Carry a drone's motor on the end of its arm. The datum is the motor's axis where it crosses the arm's axis at a right angle.

- The arm is a carbon tube, 16 mm outside and 14 inside, ending 30 mm inboard.
- The motor is 43.4 mm across and sits 7 mm above the arm's axis. Its base has four M3 threads, 4.5 deep, on a 25 mm circle at 45° to the arm.
- Three 2.2 mm leads leave the tube and rise into a hood on the motor's inboard side, 9 mm wide, which begins 27.5 mm inboard.
- An 11 mm lamp sticks on centrally from below. Its two 0.9 mm leads leave the tube too, and pass under the pad.

Full thrust is 22 N upward, and motor torque peaks at 0.45 N m. It flies outdoors, and every gram at the tip counts. We need 800 a year.

A collar for the tube and a flat pad for the motor, in one piece, avoid a joint at the tip. I mill it from 6061 bar from above, from below, from one side and from the tube's end.

The collar is 21 mm across with bevelled corners. Its 16.2 mm bore takes 17 mm of tube in epoxy, backed by an M2.5 bolt. The bolt lies level, so its holes in the tube are at mid-height, where thrust bends it least.

The pad is 4 mm thick, with a lobe round each screw; M3 × 8 screws then reach 4 mm into the motor. The lamp's leads leave by the collar's open end, below the pad. The motor's leads rise through an 8 mm slot in the neck, which leaves two legs 3.5 mm wide. There, 21 mm from the motor's axis, thrust gives 22 × 21/(7 × 4²/6) = 25 MPa, which 6061 carries easily.

A 7 mm centre hole and three of 4.5 mm take out more weight.

The part in OpenSCAD (millimetres):

```openscad
// Motor mount. x runs outward along the arm's axis and z up; the motor's axis, the brief's datum, stands at x = 216.

$fn = 96;

BAY = 30;
M3_FREE = 3.4;
BOLT_HOLE = 2.6;
TUBE_D = 16;
TUBE_TO = 186;
MOTOR_AT = 216;
TUBE_SEAT = TUBE_D + 0.2;  // room for the epoxy, which also parts carbon from aluminium; the cross bolt backs it up
CUTTER_R = 3.3;
COLLAR_FROM = 169;
COLLAR_TO = 188;
COLLAR_HALF = 10.5;
COLLAR_BEVEL = 5;
COLLAR_BOLT = 178;
COLLAR_LEAD_D = 12;
COLLAR_LEAD_TO = 191;
PAD_LOW = 3;
PAD_TOP = 7;
PAD_R = 13.5;
PAD_LOBE_R = 4;
PAD_NECK = 7.5;
PAD_NECK_AT = 195;
PAD_BORE = 7;
PAD_VENT_D = 4.5;
PAD_VENT_AT = 9;
PAD_SLOT = 8;
PAD_SLOT_FROM = 188.5;
PAD_SLOT_TO = 204;
MOTOR_CIRCLE = 25;  // four M3, the usual pattern of 40 mm motors
LEAD_IN = 0.4;
EPS = 0.01;

function polar(radius, angle) = [radius * cos(angle), radius * sin(angle)];

MOTOR_HOLES = [for (angle = [45, 135, 225, 315]) polar(MOTOR_CIRCLE / 2, angle)];
PAD_VENTS = [for (angle = [0, 90, 270]) polar(PAD_VENT_AT, angle)];

// Collar, neck and four-lobed pad, seen from above.
module mount_outline() {
    half = [[COLLAR_FROM, COLLAR_HALF], [COLLAR_TO, COLLAR_HALF], [PAD_NECK_AT, PAD_NECK], [MOTOR_AT, PAD_NECK]];
    offset(r = -CUTTER_R) offset(delta = CUTTER_R) {
        polygon(concat([for (p = half) [p[0], -p[1]]], [for (i = [3:-1:0]) half[i]]));
        translate([MOTOR_AT, 0]) {
            circle(PAD_R);
            for (p = MOTOR_HOLES)
                translate(p) circle(PAD_LOBE_R);
        }
    }
}

module mount_slot() {
    hull()
        for (x = [PAD_SLOT_FROM + PAD_SLOT / 2, PAD_SLOT_TO - PAD_SLOT / 2])
            translate([x, 0]) circle(d = PAD_SLOT);
}

module collar_bevels() {
    flat = COLLAR_HALF - COLLAR_BEVEL;
    outer = COLLAR_HALF + EPS;
    translate([COLLAR_FROM - EPS, 0, 0])
        rotate([90, 0, 90])
            linear_extrude(PAD_NECK_AT - COLLAR_FROM + EPS)
                for (y = [1, -1], z = [1, -1])
                    scale([y, z])
                        polygon([[flat - EPS, outer], [outer, flat - EPS], [outer, outer]]);
}

module collar_bore() {
    seat = TUBE_SEAT / 2;
    lead = COLLAR_LEAD_D / 2;
    rotate([0, 90, 0])
        rotate_extrude()
            polygon([
                [0, COLLAR_FROM - EPS], [seat + LEAD_IN + EPS, COLLAR_FROM - EPS],
                [seat, COLLAR_FROM + LEAD_IN], [seat, TUBE_TO], [lead, TUBE_TO],
                [lead, COLLAR_LEAD_TO], [0, COLLAR_LEAD_TO]
            ]);
}

module pad_hole(d) {
    translate([0, 0, PAD_LOW - 1])
        cylinder(d = d, h = PAD_TOP - PAD_LOW + 2);
}

difference() {
    linear_extrude(2 * COLLAR_HALF, center = true) mount_outline();
    for (z = [PAD_TOP, PAD_LOW - BAY])
        translate([COLLAR_TO, -BAY, z]) cube([2 * BAY, 2 * BAY, BAY]);
    collar_bevels();
    collar_bore();
    linear_extrude(PAD_TOP + EPS) mount_slot();
    translate([MOTOR_AT, 0, 0]) {
        pad_hole(PAD_BORE);
        for (p = MOTOR_HOLES)
            translate(p) pad_hole(M3_FREE);
        for (p = PAD_VENTS)
            translate(p) pad_hole(PAD_VENT_D);
    }
    translate([COLLAR_BOLT, 0, 0])
        rotate([90, 0, 0])
            cylinder(d = BOLT_HOLE, h = 2 * COLLAR_HALF + 2 * EPS, center = true);
}
```
